Last gear before the output of a micro servo, and the most heavily loaded on its pin. Heights in mm from its own underside.

- Axle: a fixed, ground Ø0.8 pin. Another gear's hub ends 0.1 below; a boss is at 2.7 above.
- Driven by a 16-tooth pinion 4.2 away: module 0.15, 20°, shift +0.4, teeth from −0.3 to 1.0.
- Drives the output wheel on that same axis: 31 teeth, module 0.2, shift −0.4, from 1.2 to 2.5. It overlaps this gear in plan.
- Tooth force at the output wheel: 19 N stalled, more in a crash.
- Every gram counts in a model helicopter.
- No hobs under module 0.3, and no grinding of bores under 3 mm.
- 100,000 a year are needed.

A distance of 4.2 mm gives 56 teeth at module 0.15 and 42 at module 0.2. The wheel therefore has 40 and the pinion 11.

The pinion decides the material: 19 N on a face of 1.3 is about 19 / (1.3 × 0.2 × 0.3) = 244 MPa at the root. I mould the gear in one piece from 42CrMo4 powder and harden it. The bore is cored, and broached to 0.815 while soft.

Eleven teeth need a shift of 0.35 to escape undercut; they get 0.4, and 0.52 of wall remains round the bore.

The wheel is 0.9 thick for its own tooth load, and lies 0.3 below the output wheel. A ring from Ø2.6 to Ø4.4 is sunk 0.3 into its underside. That saves weight and leaves a web of 0.6 beside a rim of 0.55, so the section sinters evenly.

At 2.6 long, it has 0.1 to the boss.

CAD program (FreeCAD, mm):

```python
"""Gear 4."""

from math import acos, cos, pi, radians, sin, tan

import FreeCAD as App
import Part
from FreeCAD import Vector

EDGE_R = 0.2
FINE_LEAD_IN = 0.2
PRESSURE_ANGLE, BACKLASH, SHIFT = 20, 0.01, 0.4
WHEEL_4 = (0.15, 40, -SHIFT)
PINION_4 = (0.2, 11, SHIFT)
WHEEL_4_T = 0.9
GEAR_4_L = 2.6
THRUST_H = 0.1
RUN_PLAY = 0.015
WEB_T, WEB_HUB_D, WEB_RIM_D = 0.6, 2.6, 4.4  # the wheel is hollowed from below
PIN_D = 0.8
GEAR_BORE = PIN_D + RUN_PLAY


def tip_d(gear):
    module, teeth, shift = gear
    return module * (teeth + 2 + 2 * shift)


def root_d(gear):
    return tip_d(gear) - 4.5 * gear[0]


def lead_in(d, size):
    """The cone that chamfers the mouth of a hole, which runs up from its mouth."""
    return Part.makeCone(d / 2 + size, d / 2 - size, 2 * size)


def polar(radius, angle):
    return Vector(radius * cos(angle), radius * sin(angle), 0)


def gear_outline(gear):
    """Involute teeth with round roots; the first tooth points along x."""
    module, teeth, shift = gear
    alpha = radians(PRESSURE_ANGLE)
    pitch_r, tip_r = module * teeth / 2, tip_d(gear) / 2
    base_r, root_r = pitch_r * cos(alpha), root_d(gear) / 2
    foot_r = max(base_r, root_r + 0.25 * module)
    thickness = module * (pi / 2 + 2 * shift * tan(alpha)) - BACKLASH

    def half_angle(r):
        roll = acos(base_r / r)
        return thickness / (2 * pitch_r) + tan(alpha) - alpha - tan(roll) + roll

    radii, step = (foot_r, (foot_r + tip_r) / 2, tip_r), 2 * pi / teeth
    edges = []
    for i in range(teeth):
        middle = i * step
        rising = [polar(r, middle - half_angle(r)) for r in radii]
        falling = [polar(r, middle + half_angle(r)) for r in reversed(radii)]
        next_foot = polar(foot_r, middle + step - half_angle(foot_r))
        edges += [
            Part.Arc(*rising).toShape(),
            Part.Arc(rising[-1], polar(tip_r, middle), falling[0]).toShape(),
            Part.Arc(*falling).toShape(),
            Part.Arc(falling[-1], polar(root_r, middle + step / 2), next_foot).toShape(),
        ]
    return Part.Face(Part.Wire(edges))


def compound_gear(wheel, thickness, pinion, length, bore, stock):
    """Wheel and pinion in one, with a thrust hub on top. A gap of the pinion faces the next wheel. With stock, the bore is as moulded."""
    gear = gear_outline(wheel).extrude(Vector(0, 0, thickness))
    upper = gear_outline(pinion).extrude(Vector(0, 0, length - thickness - THRUST_H))
    upper.rotate(Vector(0, 0, 0), Vector(0, 0, 1), 0 if pinion[1] % 2 else 180 / pinion[1])
    upper.translate(Vector(0, 0, thickness))
    hub = Part.makeCylinder((root_d(pinion) - RUN_PLAY) / 2, length)
    gear = gear.fuse(upper).fuse(hub).removeSplitter()
    gear = gear.cut(Part.makeCylinder((bore - stock) / 2, length))
    return gear.cut(lead_in(bore, FINE_LEAD_IN))


def wheel_recess(thickness):
    """The ring between hub and rim, which leaves a web of even thickness."""
    depth = thickness - WEB_T
    recess = Part.makeCylinder(WEB_RIM_D / 2, depth).cut(Part.makeCylinder(WEB_HUB_D / 2, depth))
    top_edges = [e for e in recess.Edges if abs(e.CenterOfMass.z - depth) < 1e-4]
    return recess.makeFillet(EDGE_R, top_edges)


stock = 0.0

gear = compound_gear(WHEEL_4, WHEEL_4_T, PINION_4, GEAR_4_L, GEAR_BORE, stock)
result = gear.cut(wheel_recess(WHEEL_4_T)).removeSplitter()
Part.show(result)
```
